Between a robot's body and its nodding head there is a round opening that shows the neck's mechanism. Close it with a part that turns with the neck.

Datum: the top of the neck's turntable, on its axis; y to the back, mm.

- The opening in the body is 74.6 across, its edge at z = 24.5.
- The head swings about a cross axis at z = 111.5. Its lowest corner sweeps a radius of 90.
- Two bosses at x = ±27 end at z = 8 and are cored for 2.9 mm screws.
- The neck arm rises through the part: 29 wide, from y = 16 to 30. Its screws are driven from behind once this part is on; the upper two lie at z = 13 and have heads 5.5 across.
- A cable plug 11.7 across must pass down in front of the arm during assembly.

It bears no more than a poking finger. It is seen from above, in shadow. Dry rooms, 3,000 a year.

This is a cover, so a thin ABS moulding with 2 mm walls is enough. Its shape comes from the things that move round it.

- The drum is 73 mm across at most, which leaves 0.8 mm to the fixed opening.
- The head dips to z = 21.5 in the middle. A flat top near the opening's edge would touch it, so the top is dished: 24 mm high at the rim and 19.3 mm in the middle, 2.2 mm below the head's corner.
- The window is 29.8 mm wide, 0.4 mm more than the arm on each side. It starts at y = 4, which gives the plug 12 mm in front of the arm.
- Two wells reach down to the bosses and sink the screw heads below the dish, clear of the head.
- The skirt ends at z = 16.5, 0.75 mm above the heads of the arm's upper screws, so that they can be driven in under it.

Dish, wells and window all open along the axis, so the mould needs no slide.

The model, in build123d:

```python
"""Collar. Built from the turntable's top face; it fills the neck opening and turns with the head."""

import math
from build123d import *

DRAFT = 1
COVE = 1.2
CLEAR = 3.2
WELL_BORE, WELL_WALL, WELL_FLOOR = 6.8, 1.6, 2  # sunk screw seats
COLLAR_R, COLLAR_WALL, COLLAR_LOW, COLLAR_DISH, COLLAR_RIM = 36.5, 2, 16.5, 19.3, 24  # heights above the turntable
COLLAR_SCREW_X, COLLAR_SEAT, COLLAR_WINDOW_Y = 27, 8, 4
ARM_BACK = 30
ARM_X = 14.5


def tan(angle):
    return math.tan(math.radians(angle))


COLLAR_SCREWS = [(side * COLLAR_SCREW_X, 0) for side in (-1, 1)]


def boss(spots, z0, z1, d, draft=DRAFT, mode=Mode.ADD, on=Plane.XY):
    root = d / 2 + abs(z1 - z0) * tan(draft)
    with Locations(on.offset((z0 + z1) / 2)), Locations(*spots):
        if draft:
            Cone(*((root, d / 2) if z1 > z0 else (d / 2, root)), abs(z1 - z0), mode=mode)
        else:
            Cylinder(d / 2, abs(z1 - z0), mode=mode)


def hole(spots, z0, z1, d, draft=0, on=Plane.XY):
    boss(spots, z0, z1, d, draft, Mode.SUBTRACT, on)


def block(spots, z0, z1, w, h, r=0, draft=DRAFT, mode=Mode.ADD, on=Plane.XY, turn=0):
    flare = abs(z1 - z0) * tan(draft)
    with BuildSketch(on.offset(z0)) as root:
        with Locations(*spots):
            if r:
                RectangleRounded(w + 2 * flare, h + 2 * flare, r + flare, rotation=turn)
            else:
                Rectangle(w + 2 * flare, h + 2 * flare, rotation=turn)
    extrude(root.sketch, amount=z1 - z0, dir=on.z_dir, taper=draft, mode=mode)


def pocket(spots, z0, z1, w, h, r=0, draft=DRAFT, on=Plane.XY, turn=0):
    block(spots, z0, z1, w, h, r, draft, Mode.SUBTRACT, on, turn)


def dished_cup(inset, low, rim=0):
    """The collar's outer shape, this far in: a drafted drum whose top is hollowed for the head."""
    depth = COLLAR_RIM - COLLAR_DISH
    dish = (COLLAR_R**2 + depth**2) / (2 * depth)
    with BuildPart() as cup:
        boss([(0, 0)], low, COLLAR_RIM, 2 * (COLLAR_R - inset) - 0.3)
        with Locations(Pos(0, 0, COLLAR_DISH + dish) * Rot(90, 0, 90)):
            Sphere(dish + inset, mode=Mode.SUBTRACT)
        if rim:
            fillet(cup.edges().filter_by_position(Axis.Z, COLLAR_DISH, COLLAR_RIM).filter_by(lambda edge: edge.length > 2 * COLLAR_R), rim)
    return cup.part


with BuildPart() as wells:
    boss(COLLAR_SCREWS, COLLAR_RIM, COLLAR_SEAT, WELL_BORE + 2 * WELL_WALL)
    add(dished_cup(COLLAR_WALL / 2, 0), mode=Mode.INTERSECT)
with BuildPart() as collar:
    add(dished_cup(0, COLLAR_LOW))
    add(dished_cup(COLLAR_WALL, 0, COVE), mode=Mode.SUBTRACT)
    add(wells.part)
    hole(COLLAR_SCREWS, COLLAR_RIM, COLLAR_SEAT + WELL_FLOOR, WELL_BORE, DRAFT)
    hole(COLLAR_SCREWS, COLLAR_SEAT, COLLAR_SEAT + WELL_FLOOR, CLEAR)
    pocket([(0, (COLLAR_WINDOW_Y + ARM_BACK + 0.4) / 2)], COLLAR_RIM, COLLAR_LOW, 2 * ARM_X + 0.8, ARM_BACK + 0.4 - COLLAR_WINDOW_Y, 1, 0)

result = collar.part
```
